- Job: belly, arms and pods of a toy quadcopter; carries everything. 100,000 a year, dry use.
- Datum: centre, seam plane; depths below it. "Out" means along the diagonals.
- Upper shell: eight 2.9 mm bosses, 52 and 84.5 out, for 1.4 mm screws from below.
- Four drives, axes 116.7 out: ring radius 13, underside 1.2 deep; screw 25.2 inboard, notch for a 3 mm boss 13.9 outboard; wheel 23.3 across, 7.5 deep; motor shaft 13.2 inboard, 10.3 deep.
- Board: underside 5.5 deep; screws at x -8.2 and 12, y ±19.5.
- Cell 42 x 25 x 9, loaded from below, with plugs 6 x 4 behind.
- Door: 1.5 mm hinge pin at x 29.4, 18.35 deep; knuckles 20.2 overall; front hook catches 8.3 deep.
- Legs: 1.7 mm screw 30.5 out, 3 mm peg 40.5 out, belly 13.5 deep; 7.5 N up each, 82 out.
- Lamp lenses 19 x 7, 68 out; catch 1.9 deep.
- Two leads pass each side of every arm.
- Guards: 1.4 mm screws from above, 13.9 outboard of the drives' axes, through the upper shell, which rests 1.5 above the seam there.
- Through the belly: switch knob 2 mm square, 2 mm travel along x, at x 2, y -19.2; camera plug 5.5 x 3.2 at x 2, y 19.2.

Everything hangs on this shell, so I mould the seats into it, in ABS with a 0.9 mm skin. It parts on the seam. Only the two hinge lugs need slides, and the plastic enters at the rim of the battery bay.

Each pod has a round cup that leaves 0.7 mm under the wheel, with a deeper lobe for the motor's shaft. Two ledges and a tail boss carry the drive's ring. A nose boss stands in the ring's notch and takes the guard's screw.

The screw tubes are 4.5 mm across and stand 0.9 mm above the seam, so the upper bosses drop into them. A rib along the keel ties each leg's boss and peg socket to the first tube, which spreads the landing load. Slotted forks beside the tubes pinch the leads low in the arm.

In the bay, ribs guide the cell with 0.2 mm each side. Two sloped shoulders stop it at 43.5 mm and keep 6.5 mm free behind it for the plugs. Tall hooks snap over each lens's catch.

CAD program (CadQuery, mm):

```python
"""Lower shell. z is the height over the floor, so the seam plane lies at z = 75; the nose points to -x."""

import math
import cadquery as cq

ROTOR_SPACING = 165
ARM = ROTOR_SPACING / math.sqrt(2)
ARM_ANGLES = (225, 135, 45, 315)
DRAFT = 1
SLOPE = math.tan(math.radians(DRAFT))
PLAY = 0.1
PILOT_D = 1.1
CLEAR_D = 1.6
WELL_D = 3
BOSS_D = 3
LEG_PILOT_D = 1.35
LEG_PILOT_L = 5.7
LEG_BOSS_D = 3.5
WALL = 0.9
SEAM, POD_TOP = 75, 82
BELLY, POD_KEEL = 61.5, 68
WAIST = 35
FLANK_ARC, FLANK_LEAN = 60, 0.12  # each flank is this much of an ellipse, from the seam to its crease, and leans in for draft
STATIONS = [  # rim, crease
    ([WAIST / math.sqrt(2)] * 2, (20.3, 20.3)),
    ((32, 19.8), (28.5, 14.5)),
    ((42, 16.8), (40, 10)),
    ((55, 14.6), (54, 7.5)),
    ((70, 12.2), (70, 6)),
    ((84, 10.2), (84, 5)),
    ((94, 9.4), (94, 4.8)),
    ((101, 10.6), (102, 6.8)),
    ((108, 13.7), (109, 10)),
    ((116.5, 14.9), (116.5, 11.5)),
    ((124.5, 12.7), (123, 9.8)),
    ((130.6, 7), (128, 5.5)),
    ((133.6, 0), (130.5, 0)),
]
KEEL, KEEL_BEND = [(0, BELLY), (48, BELLY), (88, POD_KEEL), (145, POD_KEEL)], 40  # radius, height
CUP_R, CUP_FLOOR, CUP_EDGE, LOBE_R = 13.2, 65.9, 1.1, 3.9
LOBE_FLOOR, LOBE_TIP_R = 63.4, 2.2  # room for the end of the motor's shaft
GRILLE_RINGS, GRILLE_BAR = [(2, 6), (7.2, 11.2)], 1.3
VENT_X, VENT_Y, VENT_PITCH, VENT_COUNT, VENT_SIZE, VENT_SLANT, VENT_SWEEP = 53.5, 11.2, 3.4, 4, (3.8, 1.4), 8, 9
SHELL_SCREWS = (52, 84.5)
TUBE_D, TUBE_FLOOR, SPIGOT = 4.5, 1.2, 0.9
NOSE_SCREW, NOSE_BOSS_D, NOSE_BOSS_TOP = 13.9, 3, 76.5
RIB, TAB_H, TAB_STATIONS = 0.9, 1.6, (2, 6)
FORK_Y = 3.2
FORK_SLOT = 1.1
FORK_PRONG = 1.2
FORK_FLOOR = 2.2
FORK_DEPTH = 3
LEDGE_Y = 12.1
BAY_FRONT, BAY_REAR, BAY_HALF, BAY_MOUTH, BAY_ROOF, BAY_WALL = -24, 26, 13.5, 54.5, 65.8, 1.15
BAY_WINDOWS, BAY_NOTCH_Z, PLUG_WINDOW, PLUG_WINDOW_HALF = [(-21.5, -9.5), (-6, 7), (10.5, 18)], 63, (17, 25.9), 11
CELL, CELL_SEAT, CELL_RIBS, CELL_PLAY = (42, 25, 9), 43.5, (-7.7, 8.7), 0.2  # pouch cell 902540 at its largest
RAMP_Y, RAMP_TOP, RAMP_RUN = 11.7, 63.5, 5.5  # the shoulders behind the cell
HINGE_X = 29.4
KNUCKLE_R = 2.15
KNUCKLE_HALF = 10.1
LUG_T = 2.6
HINGE_GRIP = 0.02
HINGE_PIN_D = 1.5
HINGE_Z = BAY_MOUTH + KNUCKLE_R
CATCH_Z = BAY_ROOF + WALL
BARB_H = 1.6
LATCH_SLOT = (4.9, 8.4)
MODULE = 0.3
PINION_TEETH = 12
GEAR_TEETH = 76
MOTOR_X = -MODULE * (PINION_TEETH + GEAR_TEETH) / 2
CARRIER_Z = 73.8
TAIL_SCREW = -25.2
LEG_SCREW = 30.5
PEG_X = 40.5
PEG_D = 3
PEG_H = 3.5
KEEL_RIB_H = 4
LENS_X = 68
LENS_L = 19
LENS_W = 7
LENS_BLADE_HALF = 3.4
LENS_CATCH_Z, LENS_HOOK_W, LENS_HOOK_T, LENS_BARB = 73.3, 2.6, 1.1, 0.45
BOARD_Z = 69.5
BOARD_SCREWS = [(x, y) for x in (-8.2, 12) for y in (-19.5, 19.5)]
CAMERA_SOCKET_AT = (2, 19.2)
SWITCH_AT = (2, -19.2)
CAMERA_LINK = (3, 1.25, 5.5, 3.2, 4.2, 0.35, 0.5, 8, 0.5)  # Molex PicoBlade, with a grip that stands out of the belly
KNOB = 2
SWITCH_TRAVEL = 2
ARMS = [cq.Location((0, 0, 0), (0, 0, 1), a) for a in ARM_ANGLES]
PODS = [arm * cq.Location((ARM, 0, 0)) for arm in ARMS]
SHELL_SCREW_PLACES = [arm * cq.Location((x, 0, 0)) for x in SHELL_SCREWS for arm in ARMS]


def turned(points):
    """A solid turned about z from its (radius, height) corners."""
    return cq.Workplane("XZ").polyline(points).close().revolve(360, (0, 0, 0), (0, 1, 0))


def pin(d, tip, root, slope=SLOPE):
    """A drafted boss or hole along z: d across at the height tip, wider toward the height root."""
    return turned([(0, tip), (d / 2, tip), (d / 2 + slope * abs(root - tip), root), (0, root)])


def bore(d, floor, mouth, lead=0.3):
    """A straight seat along z, with a lead-in at its mouth."""
    back = math.copysign(lead, floor - mouth)
    return turned([(0, floor), (d / 2, floor), (d / 2, mouth + back), (d / 2 + lead * 0.6, mouth), (0, mouth)])


def wedge_between(first, second, corner=0):
    """A loft between two level rectangles, each (x0, x1, y0, y1, z)."""
    sections = []
    for x0, x1, y0, y1, z in (first, second):
        section = cq.Sketch().rect(x1 - x0, y1 - y0)
        if corner:
            section = section.vertices().fillet(corner)
        sections.append(section.moved(cq.Location(((x0 + x1) / 2, (y0 + y1) / 2, z))))
    return cq.Workplane().placeSketch(*sections).loft(ruled=True)


def block(x0, x1, y0, y1, tip, root, corner=0, slope=SLOPE):
    """A drafted rib or pocket along z: of these sizes at the height tip, wider toward the height root."""
    more = slope * abs(root - tip)
    return wedge_between((x0, x1, y0, y1, tip), (x0 - more, x1 + more, y0 - more, y1 + more, root), corner)


def at(places, *shapes):
    return cq.Workplane().newObject([s.moved(place) for place in places for shape in shapes for s in shape.vals()])


def both_sides(shape):
    return cq.Workplane().newObject(shape.vals() + [s.mirror("XZ") for s in shape.vals()])


def height(profile, r):
    (r0, z0), (r1, z1) = next((pair for pair in zip(profile, profile[1:]) if r <= pair[1][0]), profile[-2:])
    return z0 + (z1 - z0) * (r - r0) / (r1 - r0)


def flank_point(station, angle):
    """A point of the flank, at an angle along its ellipse."""
    rim, crease = cq.Vector(*station[0]), cq.Vector(*station[1])
    rise = math.sin(math.radians(angle)) / math.sin(math.radians(FLANK_ARC))
    run = (1 - math.cos(math.radians(angle))) / (1 - math.cos(math.radians(FLANK_ARC)))
    top = height(KEEL, crease.Length)
    return rim + (crease - rim) * (run + FLANK_LEAN * (rise - run)) + cq.Vector(0, 0, SEAM + (top - SEAM) * rise)


def flank_ring(angle, depth, level=None):
    """Four curves, from nose to nose round the craft, at that angle of the flank and that depth under the skin."""
    points = [flank_point(s, angle) for s in STATIONS]
    before = [cq.Vector(points[1].y, points[1].x, points[1].z), *points[:-1]]
    after = [*points[1:], cq.Vector(points[-2].x, -points[-2].y, points[-2].z)]
    half = []
    for station, a, p, b in zip(STATIONS, before, points, after):
        up = flank_point(station, angle + 1) - p if angle else cq.Vector(0, 0, -1)
        p = p - ((b - p).normalized() + (p - a).normalized()).cross(up).normalized() * depth
        half.append(cq.Vector(p.x, p.y, level or p.z))
    steps = [math.dist(a[0], b[0]) for a, b in zip(STATIONS, STATIONS[1:])]
    steps = steps[::-1] + steps
    edge = cq.Edge.makeSpline(
        half[::-1] + [cq.Vector(p.y, p.x, p.z) for p in half[1:]],
        tangents=[cq.Vector(0, 1, 0), cq.Vector(-1, 0, 0)],
        parameters=[sum(steps[:i]) for i in range(len(steps) + 1)],
        scale=False,
    )
    return [edge.rotate(cq.Vector(0, 0, 0), cq.Vector(0, 0, 1), a) for a in ARM_ANGLES]


def skin(depth=0):
    """Body, arms and pods below the seam: lofted flanks, closed by the turned keel."""
    angles = [FLANK_ARC * k / 5 for k in range(7)]
    rings = [flank_ring(angle, depth) for angle in angles]
    lid = flank_ring(angles[-1], depth, SEAM - 30)
    faces = []
    for edges in zip(*rings[::-1]):
        faces += cq.Solid.makeLoft([cq.Wire.assembleEdges([e]) for e in edges]).Faces()
    faces += [cq.Face.makeRuledSurface(a, b) for a, b in zip(rings[-1], lid)]
    faces += [cq.Face.makeFromWires(cq.Wire.assembleEdges(ring)) for ring in (rings[0], lid)]
    flanks = cq.Solid.makeSolid(cq.Shell.makeShell(faces)).fix()

    keel = [(r, z + depth) for r, z in KEEL]
    profile = (
        cq.Sketch()
        .polygon([*keel, (keel[-1][0], POD_TOP), (0, POD_TOP), keel[0]])
        .vertices("not (<X or >X)")
        .fillet(KEEL_BEND)
    )
    return (
        cq.Workplane("XZ")
        .placeSketch(profile)
        .revolve(360, (0, 0, 0), (0, 1, 0))
        .intersect(cq.Workplane(obj=flanks))
    )


def cup(depth=0):
    """The round floor under a main gear, with a lobe under the pinion."""
    r, z, edge = CUP_R - depth, CUP_FLOOR + depth, CUP_EDGE - 0.6 * depth
    lobe, low = LOBE_R - depth, LOBE_FLOOR + depth
    floor = turned([(0, z), (r - edge - 0.2, z), (r - 0.2, z + edge), (r, CARRIER_Z), (0, CARRIER_Z)])
    return floor.union(
        turned([(0, low), (LOBE_TIP_R - 0.6 * depth, low), (lobe, CUP_FLOOR - 0.4 + depth / 4), (lobe + 0.15, CARRIER_Z), (0, CARRIER_Z)])
        .translate((MOTOR_X, 0, 0))
    )


def vents():
    """Four slots in each flank of an arm."""
    slots = (
        cq.Workplane(cq.Plane(cq.Location((VENT_X, VENT_Y, SEAM + 2), (0, 0, 1), -VENT_SWEEP)))
        .rarray(VENT_PITCH, 1, VENT_COUNT, 1)
        .slot2D(VENT_SIZE[0] - 0.2, VENT_SIZE[1] - 0.2, 90 + VENT_SLANT)
        .extrude(12, taper=-DRAFT)
    )
    return both_sides(slots.mirror("XY", (0, 0, SEAM)))


def latch_slot():
    """The latch's hook rises through the belly here, along the bay's front wall."""
    wall, (length, width) = BAY_FRONT - BAY_WALL, LATCH_SLOT
    return wedge_between((wall - length, wall - 0.15, -width / 2, width / 2, BELLY - 0.5), (wall - length - PLAY, wall + 0.05, -width / 2 - PLAY, width / 2 + PLAY, CATCH_Z + 0.5))


def grille():
    """Two rings of slots under a main gear."""
    slots = cq.Sketch()
    for inner, outer in GRILLE_RINGS[::-1]:
        slots = slots.circle(outer).circle(inner, mode="s")
    return (
        slots.rect(2 * CUP_R, GRILLE_BAR, mode="s")
        .rect(GRILLE_BAR, 2 * CUP_R, mode="s")
        .push([(MOTOR_X, 0)])
        .circle(LOBE_R + 0.7, mode="s")
        .reset()
    )


def fork_floor(x):
    return height(KEEL, x) + FORK_FLOOR


def wire_forks(x):
    """A slotted fin on each side of a screw's tube holds the leads low in the arm, clear of the seam and of the screw."""
    floor, y0, y1 = fork_floor(x), FORK_Y - FORK_SLOT / 2, FORK_Y + FORK_SLOT / 2
    top = floor + FORK_DEPTH
    slot = (
        cq.Workplane("YZ", origin=(x, 0, 0))
        .polyline([(y0, floor), (y1, floor), (y1, top - 0.8), (y1 + 0.5, top), (y0 - PLAY, top), (y0, top - 0.8)])
        .close()
        .extrude(RIB, both=True)
    )
    fin = block(x - RIB / 2, x + RIB / 2, -y1 - FORK_PRONG, y1 + FORK_PRONG, top, BELLY, slope=SLOPE * 0.6)
    return fin.cut(both_sides(slot))


def lower_rim_tabs():
    """Ribs on the lower shell's flanks, and the tabs on them that guide the upper shell's rim."""
    ribs, tabs = cq.Workplane(), cq.Workplane()
    for k in TAB_STATIONS:
        x, rim = STATIONS[k][0]
        edge = rim - WALL - 0.25
        ribs.add(both_sides(block(x - RIB / 2, x + RIB / 2, edge - 1.6, rim + 1, SEAM, BELLY, slope=SLOPE * 0.6)))
        tabs.add(both_sides(wedge_between((x - RIB / 2, x + RIB / 2, edge - 1.6, edge, SEAM), (x - RIB / 2, x + RIB / 2, edge - 1.6, edge - 0.6, SEAM + TAB_H))))
    return ribs, tabs


def lens_hooks():
    """Two tall spring arms on the rim of a lens's opening, their barbs above it."""
    x0, x1 = LENS_X - LENS_HOOK_W / 2, LENS_X + LENS_HOOK_W / 2
    y0, y1 = LENS_W / 2 + PLAY, LENS_W / 2 + 2 * PLAY + LENS_HOOK_T
    root = (x0 - PLAY, x1 + PLAY, y0, y1, height(KEEL, LENS_X) + WALL / 2)
    catch = (x0, x1, y0 - PLAY, y1 - 2 * PLAY, LENS_CATCH_Z)
    x0, x1, y0, y1, z = catch
    barb = wedge_between((x0, x1, LENS_BLADE_HALF - LENS_BARB, y1, z), (x0 + PLAY, x1 - PLAY, y0 + PLAY, y1 - PLAY, z + BARB_H))
    return both_sides(wedge_between(root, catch).union(barb))


def cell_ribs():
    """Ribs guide the cell's sides. Two shoulders keep it out of its plugs' pocket, and slope out to the mouth to lead it in."""
    side, rear, wall, top = CELL[1] / 2 + CELL_PLAY, BAY_FRONT + CELL_SEAT, BAY_HALF + 0.4, BAY_ROOF + 0.2
    guides = [[(x - RIB / 2 - more, x + RIB / 2 + more, y, wall, z) for y, more, z in ((wall - PLAY, 0, BAY_MOUTH + 1), (side + PLAY, 0.05, BAY_MOUTH + 4), (side, 0.15, top))] for x in CELL_RIBS]
    shoulder = [(x, BAY_REAR + 0.5, RAMP_Y - RIB / 2 - more, RAMP_Y + RIB / 2 + more, z)
                for x, more, z in ((rear + RAMP_RUN, 0, BAY_MOUTH + 0.2), (rear + 0.05, 0.1, RAMP_TOP), (rear, 0.13, top))]
    wedges = cq.Workplane()
    for levels in (*guides, shoulder):
        for low, high in zip(levels, levels[1:]):
            wedges.add(both_sides(wedge_between(low, high)))
    return wedges


def hinge_holes():
    return both_sides(
        cq.Workplane("XZ", origin=(HINGE_X, KNUCKLE_HALF, HINGE_Z))
        .circle((HINGE_PIN_D - HINGE_GRIP) / 2)
        .extrude(-(LUG_T + 1))
    )


bay = (BAY_FRONT - BAY_WALL, BAY_REAR + BAY_WALL, -BAY_HALF - BAY_WALL, BAY_HALF + BAY_WALL)
ribs, tabs = lower_rim_tabs()
nose, tail, leg_screw, peg = (NOSE_SCREW, 0, 0), (TAIL_SCREW, 0, 0), (LEG_SCREW, 0, 0), (PEG_X, 0, 0)
board = [cq.Location((x, y, 0)) for x, y in BOARD_SCREWS]
lug = (
    block(BAY_REAR + 0.5, HINGE_X + KNUCKLE_R, KNUCKLE_HALF + 0.3, KNUCKLE_HALF + LUG_T, HINGE_Z - KNUCKLE_R, POD_KEEL)
    .faces("<Z")
    .edges(">X")
    .fillet(KNUCKLE_R - PLAY)
)

room = (
    skin(WALL)
    .union(at(PODS, cup(WALL)))
    .cut(block(*bay, BAY_ROOF + WALL, BELLY, corner=1.5))
    .cut(at(board, pin(BOSS_D, BOARD_Z, BELLY)).add(at(PODS, pin(BOSS_D, CARRIER_Z, BELLY).translate(tail))))
    # A rib along the keel ties each leg's boss and socket to the first screw's tube
    .cut(at(
        ARMS,
        pin(LEG_BOSS_D, BELLY + LEG_PILOT_L + WALL, BELLY).translate(leg_screw),
        pin(PEG_D + 2, BELLY + PEG_H + 1.4, BELLY).translate(peg),
        block(LEG_SCREW, SHELL_SCREWS[0], -RIB / 2, RIB / 2, BELLY + KEEL_RIB_H, BELLY, slope=SLOPE * 0.6),
        ribs,
    ))
    .cut(at(ARMS, *[wire_forks(x) for x in SHELL_SCREWS]))
    .cut(at(SHELL_SCREW_PLACES, pin(TUBE_D, SEAM + SPIGOT, BELLY, SLOPE * 0.6)))
    # Ledges, on which each carrier's ring sits, and the nose boss, which stands in the ring's notch
    .cut(at(
        PODS,
        pin(NOSE_BOSS_D, NOSE_BOSS_TOP, CUP_FLOOR, SLOPE * 0.6).translate(nose),
        block(NOSE_SCREW, NOSE_SCREW + 4, -1.2, 1.2, CARRIER_Z, POD_KEEL),
        both_sides(block(-RIB / 2, RIB / 2, LEDGE_Y, CUP_R + 3, CARRIER_Z, CUP_FLOOR, slope=SLOPE * 0.6)),
    ))
)

shell = (
    skin()
    .union(at(PODS, cup()).add(block(*bay, BAY_MOUTH, BELLY + WALL / 2, corner=1.5)))
    .union(both_sides(lug))
    .cut(room)
    .union(
        at(SHELL_SCREW_PLACES, pin(TUBE_D, SEAM + SPIGOT, SEAM, SLOPE * 0.6))
        .add(at(PODS, pin(NOSE_BOSS_D, NOSE_BOSS_TOP, SEAM, SLOPE * 0.6).translate(nose)))
        .add(at(ARMS, tabs))
    )
)

# Battery bay, open to the board between its crossbars
shell = (
    shell.cut(block(BAY_FRONT, BAY_REAR, -BAY_HALF, BAY_HALF, BAY_ROOF, BAY_MOUTH - 1, corner=0.5))
    .cut(latch_slot())
    .cut(hinge_holes())
    .union(cell_ribs())
)
for x0, x1 in BAY_WINDOWS:
    shell = shell.cut(block(x0, x1, -BAY_HALF - 2, BAY_HALF + 2, BAY_NOTCH_Z, BAY_ROOF + WALL + PLAY))
shell = shell.cut(block(*PLUG_WINDOW, -PLUG_WINDOW_HALF, PLUG_WINDOW_HALF, BAY_ROOF, BAY_ROOF + WALL + PLAY, corner=1, slope=0))

# Openings for the switch, the camera's plug, the lenses and the cooling air
opening = POD_KEEL - BELLY + 2
switch = (
    cq.Workplane(origin=(*SWITCH_AT, BELLY - 1))
    .rect(KNOB + SWITCH_TRAVEL + 1.4, KNOB + 1.2)
    .extrude(opening)
    .edges("|Z")
    .fillet(0.4)
)
camera = (
    cq.Workplane(origin=(*CAMERA_SOCKET_AT, BELLY - 1))
    .rect(CAMERA_LINK[2] + 4, CAMERA_LINK[3] + 2.6)
    .extrude(opening)
    .edges("|Z")
    .fillet(1)
)
lens = cq.Workplane(origin=(LENS_X - 0.1, 0, BELLY - 1)).slot2D(LENS_L + 0.3, LENS_W + 2 * PLAY).extrude(opening)
air = cq.Workplane(origin=(0, 0, BELLY - 1)).placeSketch(grille()).extrude(opening)
shell = (
    shell.cut(switch)
    .cut(camera)
    .cut(at(ARMS, lens))
    .cut(at(PODS, air))
    .cut(at(ARMS, vents()))
    .union(at(ARMS, lens_hooks()))
)

# Screw wells, pilots and the legs' sockets
shell = (
    shell.cut(at(
        SHELL_SCREW_PLACES,
        pin(WELL_D - 0.1, SEAM - TUBE_FLOOR, BELLY - 1, SLOPE * 0.6),
        pin(BOSS_D + PLAY / 2, SEAM, SEAM + SPIGOT, 0.1),
    ))
    .cut(at(SHELL_SCREW_PLACES, pin(CLEAR_D, SEAM + 1, SEAM - 2, 0)))
    .cut(at(board, bore(PILOT_D, BOARD_Z - 4.4, BOARD_Z)))
    .cut(at(
        PODS,
        bore(PILOT_D, NOSE_BOSS_TOP - 6.5, NOSE_BOSS_TOP).translate(nose),
        bore(PILOT_D, CARRIER_Z - 4.3, CARRIER_Z).translate(tail),
    ))
    .cut(at(
        ARMS,
        bore(LEG_PILOT_D, BELLY + LEG_PILOT_L, BELLY).translate(leg_screw),
        pin(PEG_D + PLAY, BELLY + PEG_H + 0.4, BELLY - 1).translate(peg),
    ))
)

result = shell
```
